- Links a servo arm to the horn of a wing flap, in the open air under a drone's wing.
- Both levers are 1.5 mm thick, lie in one plane and have a 1.6 mm hole. With the flap level, the holes are 25 mm apart.
- The servo gives at most 0.28 N m on a 13 mm arm.
- The servo arm swings up to 45° and the horn up to 30°, so the link turns in both holes.
- Push-on clips for 1.5 mm rod, 1.4 mm thick, hold it on the far side of each lever.
- Sea water and sand; no lubrication.
- Slack at the flap should be small; no adjustment is wanted, as the servo is trimmed electronically.
- Needed: 400 a year.

At full torque and 45° of swing the link carries about 0.28 / (0.013 × cos 45°) = 30 N, pushing or pulling. A threaded rod with two clevises would carry it, but adds joints that rust and work loose, and nobody needs the adjustment. One piece of wire with a leg at each end does the job.

The clips and holes ask for 1.5 mm wire. The run between the legs lies 3.1 mm beside the levers' middle plane, so the wire also bends: 30 × 3.1 = 93 N mm, about 280 MPa. Hard-drawn 316 takes that easily and stands salt water.

The bends have a radius of 2.25 mm, one and a half diameters. They begin 0.1 mm outside the lever's face, so the straight leg fills the hole while the offset stays short. Each leg ends 2.8 mm beyond the middle plane, which leaves half a millimetre past the clip. Bending both legs in one plane keeps the 25 mm spacing easy to gauge.

The part in build123d (millimetres):

```python
"""Pushrod. Hard-drawn wire link with a leg at each end; the first leg lies on the y axis"""

from build123d import *

HORN_T = 1.5
SERVO_X = -25
ROD_D = 1.5
ROD_BEND_R = 2.25
ROD_LEG = 2.8
ROD_RUN = HORN_T / 2 + ROD_BEND_R + 0.1

with BuildPart() as part:
    with BuildLine() as path:
        FilletPolyline((0, -ROD_LEG), (0, ROD_RUN), (-SERVO_X, ROD_RUN), (-SERVO_X, -ROD_LEG), radius=ROD_BEND_R)
    with BuildSketch(Plane.XZ.offset(ROD_LEG)):
        Circle(ROD_D / 2)
    sweep(path=path.line)

result = part.part
```
